- Part: cover of a small vacuum valve. It separates the vacuum below from the room air round the valve's stem.
- Datum: the face on which it lies on the valve body, z = 0, upward positive.
- Body: 34 mm bore, 60 mm flange, 38 x 2 O-ring in the flange, four 4.5 mm holes on a 51 mm circle at 45°.
- Below hangs a metal bellows, 15 mm bore and 22 outside. Its upper end is at z = -2 and must be joined leak-tight for good.
- A spring of 11.5 mm outside diameter is put in from above, after the bellows is fixed.
- Above it a bronze stem guide, 12.42 mm across and 7 long, hangs from z = 8. It must be true to the body's bore.
- A 60 mm actuator sits on top, with M4 threads in line with the four holes.
- Atmosphere presses with at most 115 N.
- 200 a year.

Everything here hangs on one axis: body, bellows and guide. So the pilot, the spigot and the bore are turned in one chucking, from 304, which can be brazed and is clean in vacuum.

The pilot is 33.92 mm across and 2 mm deep, which centres the lid in the 34 mm bore with 0.08 mm of play. A 0.5 mm chamfer helps it in. Below it a 14.9 mm spigot reaches 3 mm into the bellows, a lap for brazing with 0.1 mm of play.

One bore of 12.5 mm runs right through. It passes the 11.5 mm spring from above and then receives the guide, so a second diameter isn't needed. The spigot's wall is still 1.2 mm.

The plate is 60 across and 8 thick. Pressure would allow less, but the 7 mm guide then lies in the solid plate over its whole length. Four 4.5 mm holes let the same screws clamp body, lid and actuator.

The part in OpenSCAD (millimetres):

```openscad
// Valve lid. A pilot centres it in the body; the bellows is brazed on the spigot below. The spring goes in through its bore.

$fn = 96;

LEAD_IN = 0.5;
CLEAR = 4.5;  // M4, ISO 273
VALVE_BORE = 34;
VALVE_FLANGE = 60;
VALVE_HOLES = bolt_circle(51, 4, 45);
VALVE_LID_T = 8;
VALVE_SPIGOT = 2;
BRAZE_LAP = 3;  // spigots on which the bellows are brazed
BRAZE_PLAY = 0.1;
VALVE_BELLOWS_BORE = 15;
GUIDE_D = 12.5;
SLIDING_PLAY = 0.08;
eps = 0.01;

function bolt_circle(d, count, start = 90) =
    [for (k = [0 : count - 1]) let (a = start + 360 * k / count) d / 2 * [cos(a), sin(a)]];

// Holes that go down from z = 0, open at both ends.
module holes(points, d, depth) {
    for (p = points)
        translate([p[0], p[1], -depth - eps])
            cylinder(d = d, h = depth + 2 * eps);
}

module lid() {
    pilot_r = (VALVE_BORE - SLIDING_PLAY) / 2;
    spigot_r = (VALVE_BELLOWS_BORE - BRAZE_PLAY) / 2;

    difference() {
        rotate_extrude()
            polygon([
                [GUIDE_D / 2, -VALVE_SPIGOT - BRAZE_LAP],
                [spigot_r, -VALVE_SPIGOT - BRAZE_LAP],
                [spigot_r, -VALVE_SPIGOT],
                [pilot_r - LEAD_IN, -VALVE_SPIGOT],
                [pilot_r, -VALVE_SPIGOT + LEAD_IN],
                [pilot_r, 0],
                [VALVE_FLANGE / 2, 0],
                [VALVE_FLANGE / 2, VALVE_LID_T],
                [GUIDE_D / 2, VALVE_LID_T]
            ]);
        translate([0, 0, VALVE_LID_T])
            holes(VALVE_HOLES, CLEAR, VALVE_LID_T);
    }
}

lid();
```
